Needed: 50 a year of a part that keeps the lines in order where they leave a robot's forearm tube for the wrist. Datum: the tube's end, z into the tube.

- The tube is 26 mm outside with a 23 mm bore. The wrist housing's 26 mm bore runs on 2 mm past the tube's end, then steps down to 22 mm.
- Four 4 mm rope sheaths pass in a square, at x and y ±2.1 mm. The two that run on into the moving wrist slide lengthwise as it bends, and all four arrive twisted from inside the tube.
- A 4 mm hose passes at (-1.4, 8) and a 3.9 mm lead at (1.4, -8).
- Two 2.9 mm tapping screws come through the tube at z 16, at -30° and 150°. Their tips reach 6.5 mm from the axis, and they should find a hold here.
- Four more at z 6, at 45°, 135°, 225° and 315°, end 9.5 mm from the axis and must not press on the part.

The lines decide the inside and the tube the outside, so this becomes a flanged plug, sintered in PA12, which is kind to sliding sheaths.

The plug is 22.7 mm across and 22 mm long. Its flange, 26 x 2 mm, fills the space between the tube's end and the step in the housing, so it cannot move either way.

One square window of 8.9 mm keeps the four sheaths side by side with 0.9 mm to spare. A funnel, 3.7 mm deep at the window's sides and 3 mm at its corners, leads the twisted bundle into it, and the window's other mouth is chamfered. Lead and hose have 4.6 mm holes of their own.

The two screws at z 16 bite in 2.3 mm pilot holes, which the length of the plug makes possible. At z 6, four shallow pockets give the other screws' tips room.

CAD program (build123d, mm):

```python
"""Wrist guide."""

import math
from build123d import *

FOREARM_L = 465
SHEATH = 4
SHEATH_PITCH = 4.2
LINE_HOLE = 4.6
FORE_D = 26
FORE_WALL = 1.5
FORE_TO = FOREARM_L - 94
WRIST_SCREW = 42
WRIST_SCREW_ANGLES = (30, 210)
WRIST_TUBE_SCREW, WRIST_TUBE_ANGLES = -100, (45, 135, 225, 315)
COLLAR_TO = 66
WRIST_L = 134
FUNNEL = 4  # depth at which the funnel's cone would narrow to a radius of SHEATH; the window cuts it off a little before
WRIST_LINES = [(-1.4, -8), (1.4, 8)]
CLEAR = {2.9: 3.2, 3: 3.4, 3.5: 3.9, 4: 4.5, 5: 5.5, 6: 6.6}
PILOT = {2.9: 2.3, 3.5: 2.8}
POINT = 0.3  # length of a drill's point, in diameters
UP = (Align.CENTER, Align.CENTER, Align.MIN)
FLIP = Rot(180, 0, 0)


def sin(angle):
    return math.sin(math.radians(angle))


def cos(angle):
    return math.cos(math.radians(angle))


def at(point, way, x=None):
    """A place whose z points that way."""
    return Plane(origin=point, z_dir=way, x_dir=x).location


def radial(angle, r, z):
    """A place on a cylinder about z, pointing outward."""
    return at((r * cos(angle), r * sin(angle), z), (cos(angle), sin(angle), 0), (-sin(angle), cos(angle), 0))


def rod(d, start, end, *places, mode=Mode.ADD):
    """A cylinder from start to end along the z of each place."""
    with Locations(*(places or [Pos()])), Locations((0, 0, min(start, end))):
        Cylinder(d / 2, abs(end - start), align=UP, mode=mode)


def bore(d, start, end, *places):
    rod(d, start, end, *places, mode=Mode.SUBTRACT)


def blind(d, start, end, *places):
    """A drilled hole with its point."""
    bore(d, start, end, *places)
    with Locations(*(places or [Pos()])), Locations((0, 0, end)):
        Cone(d / 2, 0, POINT * d, align=UP, mode=Mode.SUBTRACT)


def outline(plane, corners):
    """A sketch through corners (u, v) or (u, v, radius)."""
    if sum(a[0] * b[1] - a[1] * b[0] for a, b in zip(corners, [*corners[1:], corners[0]])) < 0:
        corners = corners[::-1]
    with BuildSketch(plane) as sketch:
        Polygon(*[c[:2] for c in corners], align=None)
        for u, v, r in [c for c in corners if len(c) == 3]:
            fillet(sketch.vertices().sort_by_distance((u, v, 0))[0], r)
    return sketch.sketch


def turn(corners, mode=Mode.ADD):
    """Revolves corners (r, z) about z."""
    revolve(outline(Plane.XZ, corners), Axis.Z, mode=mode)


def slab(w, h, r, start, end, place=Pos(), mode=Mode.ADD):
    """A rounded rectangle from start to end along the place's z."""
    with BuildSketch(Plane(place).offset(start)) as sketch:
        RectangleRounded(w, h, r)
    extrude(sketch.sketch, end - start, mode=mode)


WRIST_SCREW_Z = COLLAR_TO - WRIST_L - WRIST_SCREW


def guide_profile(d, length, flange_d):
    return [(flange_d / 2, -2), (flange_d / 2, 0), (d / 2, 0), (d / 2, length - 0.6), (d / 2 - 0.6, length)]


def sheath_guide(d, length, flange_d, rows, lines):
    """A flanged plug whose window keeps the sheaths side by side; a funnel leads to it from inside the tube."""
    with BuildPart() as guide:
        turn([(0, -2), *guide_profile(d, length, flange_d), (d / 2 - 1.6, length), (SHEATH, length - FUNNEL), (0, length - FUNNEL)])
        slab(2 * SHEATH_PITCH + 0.5, rows * SHEATH_PITCH + 0.5, SHEATH / 2, -2, length, mode=Mode.SUBTRACT)
        chamfer(guide.faces().sort_by(Axis.Z)[0].inner_wires()[0].edges(), 0.4)
        bore(LINE_HOLE, -2, length, *lines)
    return guide.part


with BuildPart() as guide:
    add(sheath_guide(FORE_D - 2 * FORE_WALL - 0.3, 22, FORE_D, 2, [(x, -y) for x, y in WRIST_LINES]))
    bore(PILOT[2.9], 0, 10, *[radial(-a, 2.8, FORE_TO - FOREARM_L - WRIST_SCREW_Z) for a in WRIST_SCREW_ANGLES])
    blind(CLEAR[2.9], -2, 0, *[radial(a, 10, FORE_TO - FOREARM_L - WRIST_TUBE_SCREW) * FLIP for a in WRIST_TUBE_ANGLES])  # room for the tips of the screws that tap the tube

result = guide.part
```
